A valve actuator's last stage is a worm beside a 40-tooth bronze wheel, module 1.25, 20 degrees. The worm must turn ten times for a quarter turn of the wheel, and the wheel must not drive it back. Zero is the point nearest the wheel's axis, which is 32.5 mm off.
- Seen from the gear end, the worm turning anticlockwise moves the near side of the wheel toward that end.
- Wheel: 12 mm wide, teeth 0.1 mm thicker than standard. Its throat has a 6.25 mm radius about the worm's axis.
- The wheel is fitted first; the worm is then screwed through the throat.
- Bearings: 10 x 26 x 8 mm, inner faces at ±23.5 mm.
- Drive gear: 8 mm bore with a flat 3.2 mm from the axis, from 36.5 to 42.5 mm out.
- Wheel torque: 50 N m, 110 at stall. Greased. 6,000 a year.

Ten turns a quarter on 40 teeth means a single start. The wheel's pitch radius is 25 mm, which leaves 7.5 mm for the worm. Its lead angle is then atan(1.25 / 15) = 4.8 degrees, low enough to lock while friction stays above about 0.08. The required direction makes the thread left-handed.

The wheel pushes along the worm with 50 / 0.025 = 2 kN. Collars of 12.2 mm pass that thrust to the bearings and still slip through the 12.5 mm throat. The thread is 26 mm long and 17.5 mm across, and screws through the wheel's teeth. Its grooves are widened by 0.1 mm for the thicker bronze teeth.

Steel 42CrMo4 is turned and threaded, then induction hardened. Both bearing seats are ground in one holding, so that they run true to each other. Polished flanks spare the bronze. A milled flat carries the drive gear's torque.

CAD program (FreeCAD, mm):

```python
"""Worm. One start, module 1.25; left hand, so that turning it anticlockwise, seen from the gear end (-z), moves the near side of the wheel toward that end. Its collars pass through the wheel's throat."""

import math
import FreeCAD as App
import Part
from FreeCAD import Vector

SEAT = 0.005  # k5 seat of a ball bearing
LEAD = 0.5  # lead-in chamfer
PRESSURE_ANGLE = 20
WORM_M = 1.25
WORM_D = 15
WORM_BACKLASH = 0.12
WHEEL_THICKER = 0.1  # the bronze teeth gain what the steel thread gives up
WORM_LEAD = math.pi * WORM_M
DRIVE_GEAR_X = (-42.5, -36.5)
WORM_BEARING = (10, 26, 8)
WORM_SPAN = 23.5
WORM_L = 26
WORM_COLLAR_D = 12.2
WORM_COLLAR_L = 3.5
WORM_NECK_D = 11.2
DRIVE_SEAT_D, DRIVE_FLAT = 8, 3.2


def polygon(points):
    """A closed wire in the XZ plane from (radius, height) points."""
    corners = [Vector(r, 0, z) for r, z in points]
    return Part.makePolygon(corners + corners[:1])


def outward(solid):
    """The solid with its faces pointing outward."""
    if solid.Volume < 0:
        solid.reverse()
    return solid


def turned(*points):
    """A body of revolution from (radius, height) points."""
    return outward(Part.Face(polygon(points)).revolve(Vector(0, 0, 0), Vector(0, 0, 1), 360))


CLIP_X = -WORM_SPAN - WORM_BEARING[2]


def stepped(*steps, lead=LEAD):
    """The profile of a shaft from (diameter, from, to) steps, with a chamfer at each end; a small step is a cone that leads onto the seat."""
    sizes = [0, *(d for d, *_ in steps), 0]
    points = [point for (d, start, end), before, after in zip(steps, sizes, sizes[2:]) for point in ((d / 2, start + (0 < before - d < 0.8)), (d / 2, end - (0 < after - d < 0.8)))]
    (r0, z0), (r1, z1) = points[0], points[-1]
    return [(r0 - lead, z0), (r0, z0 + lead), *points[1:-1], (r1, z1 - lead), (r1 - lead, z1)]


def shaft(profile):
    return turned((0, profile[0][1]), *profile, (0, profile[-1][1]))


def beyond_flat(flat, zs, radius):
    """What is milled away for a flat."""
    return Part.makeBox(radius, 2 * radius, zs[1] - zs[0], Vector(flat, -radius, zs[0]))


WORM_TIP_D, WORM_ROOT_D, WORM_NECK_END = WORM_D + 2 * WORM_M, WORM_D - 2.5 * WORM_M, WORM_SPAN - WORM_COLLAR_L
WORM_STEPS = [
    (DRIVE_SEAT_D, *DRIVE_GEAR_X),
    (WORM_BEARING[0] - 0.2, DRIVE_GEAR_X[1], CLIP_X),
    (WORM_BEARING[0] + SEAT, CLIP_X, -WORM_SPAN),
    (WORM_COLLAR_D, -WORM_SPAN, -WORM_NECK_END),
    (WORM_NECK_D, -WORM_NECK_END, -WORM_L / 2),
    (WORM_TIP_D, -WORM_L / 2, WORM_L / 2),
    (WORM_NECK_D, WORM_L / 2, WORM_NECK_END),
    (WORM_COLLAR_D, WORM_NECK_END, WORM_SPAN),
    (WORM_BEARING[0] + SEAT, WORM_SPAN, -CLIP_X),
]


def worm_gap(d):
    """The width of the worm's groove at a diameter."""
    return WORM_LEAD / 2 + WORM_BACKLASH + WHEEL_THICKER + (d - WORM_D) * math.tan(math.radians(PRESSURE_ANGLE))


over = WORM_TIP_D + 0.4
turns = math.ceil(WORM_L / 2 / WORM_LEAD)
profile = polygon([(d / 2, side * worm_gap(d) / 2) for d, side in ((WORM_ROOT_D, -1), (over, -1), (over, 1), (WORM_ROOT_D, 1))])
helix = Part.makeLongHelix(WORM_LEAD, 2 * turns * WORM_LEAD, WORM_D / 2, 0, True)
groove = outward(Part.Wire(helix).makePipeShell([profile], True, True))
groove.translate(Vector(0, 0, -turns * WORM_LEAD))

part = shaft(stepped(*WORM_STEPS))
part = part.cut(beyond_flat(DRIVE_FLAT, DRIVE_GEAR_X, DRIVE_SEAT_D))
part = part.cut(groove)

result = part
Part.show(result)
```
